- Carries torque from the last gear of a small gearbox to a crank, and serves as axle for a free gear.
- Datum: the outer end, flush with the crank's face; distances run inboard.
- Crank from 0 to 14.9 mm and output gear from 14.9 to 18.8 mm, both plastic, both driven without slip. The gear needs a stop at 18.8 mm.
- Free gear from 18.9 to 40.9 mm, bore 3.15 mm, at about 700 rpm.
- Plastic bush from 41 to 46.1 mm, bore 3.15 mm. The robot's middle plane is at 52.8 mm, with a twin shaft beyond it.
- It is pushed in from inboard, through bush and free gear, after they are in place.
- At stall in mid stroke: 129 mN·m, and 15 N sideways on the crank, 21 mm outside its bearing.
- 40,000 a year.

The shaft must drive two plastic parts yet slip through two round bores first. A square inside the wire's own diameter does both. On 3 mm wire, a 2.2 mm square with 0.3 mm corners measures 2.86 mm over the corners. It is 18.8 mm long, and its shoulder is the gear's stop.

Low-carbon steel wire is cropped, and the die points the end and extrudes the square, so nothing is machined. The square end has a 0.6 mm point to find its way through the bores.

At stall the square sees 129/(0.208 × 2.2³) = 58 MPa in shear. The 15 N at 21 mm adds 15 × 21/(2.2³/6) = 178 MPa in bending. Drawn steel wire takes both.

The round part runs with 0.15 mm of clearance. The total length is 52 mm, which passes the bush by 5.9 mm and stops 0.8 mm short of the middle plane. The finish is nickel.

The model, in FreeCAD:

```python
"""Output shaft. The square end stands on z = 0. It lies inside the wire's diameter, so it passes every bearing."""

import FreeCAD as App
import Part
from FreeCAD import Vector

PLY = 3
LEG_PLAY = 0.15  # on each face of a leg, set by the sleeve that it turns on
PAD_T = 1.8
SIDE_X = 48  # inner face of a side plate
LEG_X = SIDE_X + PLY + PAD_T + LEG_PLAY
CASE_X = 24
OUTPUT_D = 3
OUTPUT_L = 52
SHAFT_CHAMFER = 0.3
SQUARE, SQUARE_R, SQUARE_POINT = 2.2, 0.3, 0.6  # the output shaft's end drives gear and crank
OUTPUT_U = 10
CRANK_X = LEG_X - LEG_PLAY  # outer face
SQUARE_L = CRANK_X - CASE_X - OUTPUT_U  # the output gear stops on its shoulder

rod = Part.makeCylinder(OUTPUT_D / 2, OUTPUT_L)
rod = rod.makeChamfer(SQUARE_POINT, [e for e in rod.Edges if e.CenterOfMass.z < 0.001])
rod = rod.makeChamfer(SHAFT_CHAMFER, [e for e in rod.Edges if e.CenterOfMass.z > OUTPUT_L - 0.001])

square = Part.makeBox(SQUARE, SQUARE, SQUARE_L, Vector(-SQUARE / 2, -SQUARE / 2, 0))
square = square.makeFillet(SQUARE_R, [e for e in square.Edges if e.BoundBox.ZLength > SQUARE_L - 0.001])
rod = rod.cut(Part.makeCylinder(OUTPUT_D, SQUARE_L).cut(square))

result = rod
Part.show(result)
```
